A robot's base axis turns ±185°, too far for a fixed stop. A loose piece between the turning lug and two fixed buffers must give the extra travel.

- Datum: the axis, and the rim of a greased track in the base. The track has a mean radius of 128 mm, is 30 wide and 17 deep, and has round ends centred 57° to each side of its middle.
- Buffers cover radii 99 to 134 mm and heights 1 to 66 mm. Each free face is parallel to a radius 42° from the track's middle, 26 mm in front of it. Contact is due with the piece 24° from the middle.
- The lug covers radii 146 to 171 mm, from 12 mm above the rim up to the deck at 72 mm. Its flank is parallel to a radius 18° off its own, 16 mm short of it.
- A gauge pin hangs from the deck at 128 mm radius, down to 68.5 mm above the rim, and passes over the piece.
- A buffer pushes back with 56 kN.
- It must not leave the track.
- 1,500 a year.

Lug and buffer act at different radii, so the piece has a curved sole in the track and a tall head that reaches both. The sole is 29.7 mm wide, with 0.3 mm of play. The head tops out 66 mm above the rim, 2.5 mm under the gauge pin and 6 mm under the deck, and cannot lift out of a 17 mm track.

At contact the sole reaches 30 mm under the buffers. With its top level with the head's underside, 18 mm up, it would stand 1 mm above the rim, level with the buffers' undersides, and catch on them. So beside the head the sole's top lies 2 mm lower, at 16 mm. The 1.5 mm radius at the head's foot ends half a millimetre below the buffers. The head's underside stays at 18 mm, to clear the rim.

Outside, the head is 32 mm wide with parallel sides, on which the lug's flanks lie flat. Inside about 134 mm radius it tapers by 18° a side, so it meets each buffer squarely.

The buffer's 56 kN at 116.5 mm balances 42 kN from the lug at 156 mm. Where the taper begins, that bends a section 32 wide and 65 high by 42,000 × 22 Nmm, or 83 MPa. The neck bears far more. About its middle, at 128 mm radius, lug and buffer together twist the head on the sole by 42,000 × 28 + 56,000 × 5.2 Nmm, or 1,470 Nm. On a neck of some 30 × 27 mm that is about 310 MPa of shear, equal to some 540 MPa of tension. So the 42CrMo4 must be quenched and tempered to a yield point of at least 650 MPa, and even then has only about a fifth in reserve.

It is a steel casting parted at the neck, since sole and head have different outlines. The head and the sole's top beside it are milled from above, and the rest of the sole from below.

The part in build123d (millimetres):

```python
"""Trailing stop. It rests in the base's greased track, under the deck, and stands between lug and buffer at either end of A1. The origin lies on A1, the base axis, level with the track's floor, 17 mm below the rim."""

import math
from typing import NamedTuple
from build123d import *

class Buffer(NamedTuple):
    """A polyurethane block that lies lengthwise across a radius of its axis."""
    inner: float  # from the axis
    wide: float
    high: float
    long: float
    ahead: float  # from that radius to the end that the dog bears on
    skew: float  # between that radius and the dog's


def polar(r, angle, centre=(0, 0)):
    return centre[0] + r * math.cos(math.radians(angle)), centre[1] + r * math.sin(math.radians(angle))


def mirrored(half):
    return half + [(u, -v, *r) for u, v, *r in half[::-1]]


def flank(u, skew, ahead):
    """Half the width of a dog, u from its axis, that lies flat on a face which it meets at that skew."""
    return u * math.tan(math.radians(skew)) - ahead / math.cos(math.radians(skew))


def dog_outline(buffer, inner, outer, r=4):
    return mirrored([(u, flank(u, buffer.skew, buffer.ahead + r), r) for u in (outer - r, inner + r)])


A1_BUFFER = Buffer(99, 35, 65, 80, 26, 18)
A1_STOP_R = 128
TRACK_WIDTH, TRACK_DEPTH, TRAIL_PLAY, TRAIL_HALF, TRAIL_REACH, TRAIL_HEIGHT = 30, 17, 0.3, 16, 166, 83
TRAIL_FOOT = 13
TRAIL_DROP, TRAIL_ROOT_R = 2, 1.5  # beside the head the sole's top lies so much lower, to pass under the buffers; the radius at the head's foot
WAY = {"X": Vector(1, 0, 0), "Y": Vector(0, 1, 0), "Z": Vector(0, 0, 1)}


def point(axis, at, spot=(0, 0)):
    u, v = spot
    return Vector({"X": (at, u, v), "Y": (u, at, v), "Z": (u, v, at)}[axis[-1]])


def across(axis, at):
    """The sketch plane square to an axis."""
    return {"X": Plane.YZ.offset(at), "Y": Plane.XZ.offset(-at), "Z": Plane.XY.offset(at)}[axis[-1]]


def tangents(circles):
    """For each circle of an anticlockwise outline: the angles at which the outline meets and leaves it."""
    leave = [math.degrees(math.atan2(b[1] - a[1], b[0] - a[0]) - math.acos((a[2] - b[2]) / math.dist(a[:2], b[:2]))) for a, b in zip(circles, circles[1:] + circles[:1])]
    return [(meet, meet + (go - meet) % 360) for meet, go in zip(leave[-1:] + leave, leave)]


def banded(circles):
    """The face inside a band laid round circles (u, v, r)."""
    if len(circles) == 1:
        return Face(Wire.make_circle(circles[0][2], Plane(circles[0][:2])))
    arcs = [[polar(c[2], angle, c) for angle in (meet, (meet + go) / 2, go)] for c, (meet, go) in zip(circles, tangents(circles))]
    return Face(Wire([edge for a, b in zip(arcs, arcs[1:] + arcs[:1]) for edge in (Edge.make_three_point_arc(*a), Edge.make_line(a[2], b[0]))]))


def curved_slot(r, width, middle, half):
    """The face of a round-ended slot that runs half degrees to each side of the angle middle."""
    sides = [[polar(r + way * width / 2, middle + k * half) for k in (-1, 0, 1)] for way in (-1, 1)]
    ends = [[sides[0][k], polar(width / 2, middle + way * (half + 90), polar(r, middle + way * half)), sides[1][k]] for k, way in ((0, -1), (2, 1))]
    return Face(Wire([Edge.make_three_point_arc(*arc) for arc in (sides[1], ends[1], sides[0], ends[0])]))


def slab(axis, start, end, outline, draft=0, edge=0, mode=Mode.ADD):
    """An outline extruded along an axis, narrowing by draft, with its far edge rounded."""
    way = WAY[axis[-1]] * math.copysign(1, end - start)
    face = across(axis, start) * (outline if isinstance(outline, Face) else banded(outline))
    face = face if face.normal_at().dot(way) > 0 else -face
    solid = Solid.extrude(face, way * abs(end - start))
    if draft:
        solid = solid.draft([f for f in solid.faces() if abs(f.normal_at().dot(way)) < 0.5], Plane(point(axis, start), z_dir=way), draft)
    if edge:
        solid = solid.fillet(edge, solid.faces().sort_by(Axis((0, 0, 0), way))[-1].edges())
    add(solid, mode=mode)


TRAIL_SOLE, TRAIL_NECK = curved_slot(A1_STOP_R, TRACK_WIDTH - TRAIL_PLAY, 0, TRAIL_FOOT), TRACK_DEPTH + 1
TRAIL_KNEE = (TRAIL_HALF - 2 - flank(0, A1_BUFFER.skew, A1_BUFFER.ahead + 2)) / math.tan(math.radians(A1_BUFFER.skew))
TRAIL_HEAD = mirrored([(TRAIL_REACH - 2, TRAIL_HALF - 2, 2), *dog_outline(A1_BUFFER, A1_BUFFER.inner + 2, TRAIL_KNEE + 2, 2)[:2]])

with BuildPart() as part:
    slab("Z", 0, TRAIL_NECK, TRAIL_SOLE)
    beside = (banded([(A1_STOP_R, 0, 60)]) - banded(TRAIL_HEAD)).faces()[0]
    slab("Z", TRAIL_NECK + 1, TRAIL_NECK - TRAIL_DROP, beside, edge=TRAIL_ROOT_R, mode=Mode.SUBTRACT)
    slab("Z", TRAIL_NECK, TRAIL_HEIGHT, TRAIL_HEAD)

result = part.part
```
